A pool robot's arched handle swings 35 degrees each way, and its position tells the controller when the robot has stopped. Each leg ends in one of these parts, which also carries a weight that rights the handle and a magnet that is sensed from inboard. Measure from the swing axis, at the middle of the leg. The leg's tongue, 11.2 x 11 mm, reaches from 32 mm down to 15 mm above the axis, with a cross hole for a 2.9 mm screw at 25 mm. A plain bearing, bored 12.3 mm and 10 mm long, is centred 17.7 mm outboard. The steel weight, 25 mm in diameter and 22 mm long, lies parallel to the axis 32 mm below it; the magnet is 15 x 5 mm. Their pocket runs from 20 mm inboard to 13 mm outboard and is 52 mm deep; ribs in it, 33.3 mm fore and aft of the axis, meet the outside of the weight's holder and end the swing. Lifting puts 45 N on the leg. Flooded; 100,000 a year, the same part for both sides.

Everything hangs on one journal beside the leg, so the lift acts on a lever: 45 N x 17.7 mm is about 800 N mm. A 12 mm journal with an 8 mm core has a section modulus of 136 mm³, so even if it takes the whole moment it sees 6 MPa. I mould the part in acetal, which runs in a flooded plain bearing without grease; the play of 0.3 mm or more lets grit through.

Above the axis is a square socket for the tongue, with a screw through it. Below, a cup holds the magnet first and then the weight, which snaps past two small bars that overlap it by 0.4 mm. The weight thus shuts the magnet in, and windows in the cup leave the bars free to spring. Only 1.8 mm of plastic covers the magnet's inboard face. The part is symmetric fore and aft, so it fits either side when turned round.

The part in FreeCAD (millimetres):

```python
"""Pivot. Carries one leg of the handle above its journal, and below it the weight that rights the handle.

Drawn in its place on the robot, with Z up from the floor and +X outboard: the swing axis lies at z = 126, the middle of the leg at x = 91.3.
"""

import math
import FreeCAD as App
import Part
from FreeCAD import Vector

WALL, THIN, DRAFT = 2.5, 2.0, 1.0  # shells, small mouldings, degrees
PIVOT_Z = 126
FOOT_Z = 158
FOOT_X = (83.3, 99.3)
LEG_X, LEG_SCREW_Z, HEAD_Y, TONGUE = sum(FOOT_X) / 2, 151, 8, (5.6, 5.5, 141)  # tongue: half width, half depth, tip
JOURNAL_D = 12
CAP_X = 109
WEIGHT_D, WEIGHT_L, WEIGHT_ARM, WEIGHT_X, MAGNET_X = 25, 22, 32, 79.5, 74.4
MAGNET_D, BAR_Y, WEIGHT_PLAY = 15, WEIGHT_D / 2 - 0.4, 0.35
BOTH = (1, -1)


def lean(height, angle=DRAFT):
    return height * math.tan(math.radians(angle))


def polygon(points):
    """A closed wire through the points."""
    corners = [Vector(*p) for p in points]
    return Part.makePolygon(corners + corners[:1])


def rod(d, start, end):
    way = Vector(*end) - Vector(*start)
    return Part.makeCylinder(d / 2, way.Length, Vector(*start), way)


def oblong(x, y, z):
    """A level rectangle from x[0] to x[1] and y[0] to y[1]."""
    return polygon([(x[0], y[0], z), (x[1], y[0], z), (x[1], y[1], z), (x[0], y[1], z)])


def pad(x, y, z0, z1, draft=DRAFT):
    """A block with its full size at z0 that narrows toward z1."""
    t = lean(abs(z1 - z0), draft)
    return Part.makeLoft([oblong(x, y, z0), oblong((x[0] + t, x[1] - t), (y[0] + t, y[1] - t), z1)], True, True)


def pm(half, middle=0.0):
    return middle - half, middle + half


def prism(points, way):
    return Part.Face(polygon(points)).extrude(Vector(*way))


def about_x(profile, z):
    """A round solid about a line along X at height z, from its (x, radius) corners."""
    face = Part.Face(polygon([(x, 0, z - r) for x, r in profile]))
    return face.revolve(Vector(0, 0, z), Vector(1, 0, 0), 360)


def barrel(r, x0, x1, z, draft):
    length = abs(x1 - x0)
    return Part.makeCone(r, r - lean(length, draft), length, Vector(x0, 0, z), Vector(x1 - x0, 0, 0))


def side_pad(y, z, x0, x1):
    """A block drawn along X, with its full size at x0."""
    return pad((-z[1], -z[0]), y, x0, x1).rotated(Vector(0, 0, 0), Vector(0, 1, 0), 90)


def pivot_socket():
    half, depth, tip = TONGUE
    return pad(pm(half + 0.35, LEG_X), pm(depth + 0.35), FOOT_Z, tip - 0.5, draft=0.6)


def weight_window(side):
    """A window in the weight's cup, which leaves the bar at its mouth free to spring."""
    x, z = (WEIGHT_X, WEIGHT_X + WEIGHT_L + WEIGHT_PLAY), PIVOT_Z - WEIGHT_ARM
    return Part.makeLoft([polygon([(x[0], side * y, z - h), (x[1], side * y, z - h), (x[1], side * y, z + h), (x[0], side * y, z + h)])
                          for y, h in ((BAR_Y - 1, 5), (60, 5.8))], True, True)


x0, x1 = FOOT_X
bob, r, end = PIVOT_Z - WEIGHT_ARM, WEIGHT_D / 2 + THIN + 0.5, WEIGHT_X + WEIGHT_L + WEIGHT_PLAY + 1.45

p = side_pad(pm(HEAD_Y), (bob, FOOT_Z), x0, x1)
p = p.cut(side_pad(pm(HEAD_Y - WALL), (bob + r, TONGUE[2] - 3), x1, x0 + WALL))
p = p.fuse(about_x([(MAGNET_X - 1.8, 0), (MAGNET_X - 1.8, MAGNET_D / 2 + 2), (WEIGHT_X - THIN, MAGNET_D / 2 + 2.1), (WEIGHT_X - THIN, r - 0.1),
                    (x0, r), (end, r - 0.3), (end, 0)], bob))
shoulder = CAP_X - 5.3
p = p.fuse(about_x([(x0, 0), (x0, 7.5), (shoulder, 7.2), (shoulder, JOURNAL_D / 2), (CAP_X + 4.5, JOURNAL_D / 2 - 0.13),
                    (CAP_X + 5, JOURNAL_D / 2 - 0.6), (CAP_X + 5, 0)], PIVOT_Z))
p = p.cut(barrel(4, CAP_X + 5, x0 + WALL, PIVOT_Z, 0.6))
p = p.cut(barrel(WEIGHT_D / 2 + 0.3, end, WEIGHT_X, bob, 0.65))
for j in BOTH:  # the weight snaps in behind two bars, and shuts the magnet in
    bar = [(end - 1.5, WEIGHT_D / 2 + 1), (end - 1.5, BAR_Y), (end - 1.1, BAR_Y), (end, WEIGHT_D / 2 + 0.2), (end, WEIGHT_D / 2 + 1)]
    p = p.fuse(prism([(x, j * y, bob - 4.5) for x, y in bar], (0, 0, 9)))
    p = p.cut(weight_window(j))
p = p.cut(barrel(MAGNET_D / 2 + 0.15, WEIGHT_X, MAGNET_X, bob, 0.7))
p = p.fuse(rod(8, (LEG_X, -HEAD_Y - 1, LEG_SCREW_Z), (LEG_X, HEAD_Y + 1, LEG_SCREW_Z)))
p = p.cut(pivot_socket())
p = p.cut(rod(3.2, (LEG_X, -10, LEG_SCREW_Z), (LEG_X, 10, LEG_SCREW_Z)))

result = p.removeSplitter()
Part.show(result)
```
